Hollow motor shaft of a robot joint. Datum: the reducer's back face, z = 0, positive toward the reducer; mm.
- Two bearings 25 x 37 x 7, at z = -9 to -2 (pressed on) and -47 to -40 (bonded on, located axially by the shaft).
- Magnet rotor, bore 27.54, from z = -34 to -13, bonded and pushed on from behind.
- Reducer's wave generator, z = 1 to 38.5, and floating brake disc, z = -61.7 to -47.3. Both bores are 24.08 round with two flats 23.16 apart; both are driven by them. The wave generator is also bonded on, which keeps it in place against the thrust.
- Encoder ring, bore 24.06, z = -65 to -62.
- A cable tube, 18 across, runs right through and doesn't turn with the shaft.
- Loads: about 4 Nm at peak, 4 Nm from the brake, 300 N of thrust either way; 3,200 rpm.
- 800 a year.

The cable tube sets the bore: 20 mm leaves 1 mm all round. Everything outside then steps up from the ends, so each neighbour slides on from its own side.

The ends are 24.02 mm across. Next come the bearing seats, 25 mm in front for a press fit and 24.98 mm behind to leave room for retaining compound. The rotor's seat is 27.5 mm, and its rear end is the shoulder for the back bearing. A 30.5 mm collar at z = -13 stops the rotor, and a 27.5 mm step in front of it stops the front bearing.

Two pairs of flats, 23 mm apart, drive the wave generator and the brake disc. They need no keys, and 0.16 mm of room lets the disc float. Under them 1.5 mm of wall remains.

Strength is no issue: at 4 Nm a 23/20 mm tube sees 4,000 x 11.5 / 11,765 = 4 MPa. C45 is chosen as a steel that turns well and gives firm seats. The shaft is turned in collets, which grip the thin wall evenly, and then milled for its flats.

The part in build123d (millimetres):

```python
"""Large rotor shaft."""

import math
from collections import namedtuple
from dataclasses import dataclass
from build123d import *

Bearing = namedtuple("Bearing", "number bore outside width")
BOARD_T = 1.6
ENCODER_T = 3
ENCODER_H = 7
SHAFT_FLAT = 0.5
FLAT_WALL = 0.8
BOND_PLAY = 0.02  # on the diameter, for the retaining compound in a rotor shaft's back bearing
DOWEL = 4
DOWEL_IN = 5
CROSS_SLIT = (0.5, 2.5)
PINCH_BITE = 0.8
CAP_HEAD = {2: 3.8, 3: 5.5, 4: 7, 5: 8.5, 6: 10, 8: 13}


@dataclass(frozen=True)
class Size:
    """One size of arm joint. z runs from the reducer's back face toward the output; the motor lies behind it
    The hub is bolted on the reducer and the clamp is bolted in the next link, both along the axis. The clamp slides on the hub's spigot up to a shoulder,
    a dowel clocks hub, clamp and link, and two pinch screws draw it shut. They pass through grooves in the spigot, so that a loose clamp can't come off."""

    name: str
    number: int  # of the strain wave reducer
    ratio: int
    torque: tuple  # of the motor; rated and peak at the joint, within the reducer's average and repeated peak torque
    ring: tuple  # reducer's outer ring: diameter, thickness
    ring_screws: tuple  # circle, thread, length
    output: tuple  # reducer's output: diameter, height, bore
    output_screws: tuple  # circle, thread, length, count
    bearing: Bearing
    shaft_bore: float
    tube: float
    motor: tuple  # stator outside, stator bore, length
    flange: float
    collar: float
    hub: tuple  # diameter, thickness, lip
    clamp: tuple  # bore, outside, flange's diameter and thickness
    clamp_screws: tuple  # circle, thread, length
    pinch: tuple  # thread, length, head's seat from the slit
    brake: tuple  # diameter, length, torque
    grams: tuple  # ring, output, wave generator, stator, rotor, brake

    seam = property(lambda s: s.output[1] - s.hub[2])
    hub_front = property(lambda s: s.output[1] + s.hub[1])
    clamp_z = property(lambda s: s.hub_front + s.clamp_screws[1] + 1)
    clamp_seat = property(lambda s: s.clamp_z + s.clamp[3])
    clamp_room = property(lambda s: min(s.clamp[1] + 2, s.clamp_screws[0] - DOWEL - 5))  # the link's bore round the collar leaves 2.5 mm beside the dowel
    pinch_pitch = property(lambda s: CAP_HEAD[s.pinch[0]] + 3)
    pinch_y = property(lambda s: (s.clamp[0] + s.pinch[0]) / 2 - PINCH_BITE)
    pinch_z = property(lambda s: [s.clamp_seat + CROSS_SLIT[1] + k * s.pinch_pitch for k in (0.5, 1.5)])
    clamp_end = property(lambda s: s.pinch_z[1] + s.pinch_pitch / 2)
    dowel_l = property(lambda s: s.clamp_seat - s.hub_front + 2 * DOWEL_IN)
    pilot = property(lambda s: s.output[2] - 2)
    seal_z = property(lambda s: s.ring[1] + s.ring_screws[1] + 1)
    cup = property(lambda s: s.motor[0] + 12)
    cup_circle = property(lambda s: s.motor[0] + 6)
    front_wall = property(lambda s: -s.bearing.width - 2)
    stator_front = property(lambda s: s.front_wall - 2)
    stator_back = property(lambda s: s.stator_front - s.motor[2])
    cup_end = property(lambda s: s.stator_back - 4)
    shield_back = property(lambda s: s.cup_end - s.bearing.width)
    brake_back = property(lambda s: s.shield_back - s.brake[1])
    board_z = property(lambda s: s.brake_back - ENCODER_H)
    board_face = property(lambda s: s.board_z - BOARD_T)
    tube_end = property(lambda s: s.board_face - 2)
    shaft_ends = property(lambda s: (s.brake_back - 1 - ENCODER_T, s.output[1] - 1.5))
    lead_r = property(lambda s: s.motor[0] / 2 - 4)
    rotor_seat = property(lambda s: s.bearing.bore + 2.5)
    end_seat = property(lambda s: s.bearing.bore - 1)
    across_flats = property(lambda s: max(s.end_seat - 2 * SHAFT_FLAT, s.shaft_bore + 2 * FLAT_WALL))


LARGE = Size("Large", 32, 160, (2.3, 275, 480), (138, 22), (126, 5, 40), (112, 40, 80), (96, 6, 20, 8), Bearing(6805, 25, 37, 7), 20, 18, (90, 58, 25), 6, 19,
             (136, 12, 4), (80, 110, 138, 7), (126, 6, 16), (8, 45, 24), (88, 14, 4), (1200, 1400, 500, 520, 260, 510))


def broken(points):
    """A closed outline in which a point (r, z, c) becomes a chamfer of c."""
    out = []
    for k, p in enumerate(points):
        near = (points[k - 1], points[(k + 1) % len(points)])
        out += [tuple(p[i] + (q[i] - p[i]) * p[2] / math.dist(p[:2], q[:2]) for i in (0, 1)) for q in near] if len(p) > 2 else [p]
    return out


def half_section(points, place=Location()):
    """The sketch of a turned piece, from (radius, z) points."""
    return place * Face(Wire.make_polygon([(r, 0, z) for r, z in broken(points)]))


def shaft_profile(s):
    """From the encoder's end to the wave generator's. The rotor, the back bearing, the encoder's ring and the wave generator are bonded on."""
    end, seat, rotor, bore = s.end_seat / 2 + 0.01, s.bearing.bore / 2, s.rotor_seat / 2, s.shaft_bore / 2
    (back, front), bonded = s.shaft_ends, seat - BOND_PLAY / 2
    return [(bore, back, 0.3), (end, back, 0.4), (end, s.shield_back), (bonded, s.shield_back + 0.5), (bonded, s.cup_end), (rotor, s.cup_end, 0.3),
            (rotor, s.stator_front - 2), (rotor + 1.5, s.stator_front - 2), (rotor + 1.5, s.front_wall - 1), (rotor, s.front_wall - 1), (rotor, s.front_wall),
            (seat, s.front_wall), (seat, 0), (end, 1), (end, front, 0.4), (bore, front, 0.3)]


def shaft_flats(s):
    """From and to: the brake's disc floats on one pair of flats, and the other pair drives the wave generator."""
    return (s.shaft_ends[0], s.shield_back), (1, s.shaft_ends[1])


s = LARGE

with BuildPart() as piece:
    revolve(half_section(shaft_profile(s)), Axis.Z)
    for low, high in shaft_flats(s):
        with Locations((0, 0, low)), PolarLocations(s.across_flats / 2, 2):
            Box(2 * SHAFT_FLAT, s.end_seat, high - low, align=(Align.MIN, Align.CENTER, Align.MIN), mode=Mode.SUBTRACT)

result = piece.part
```
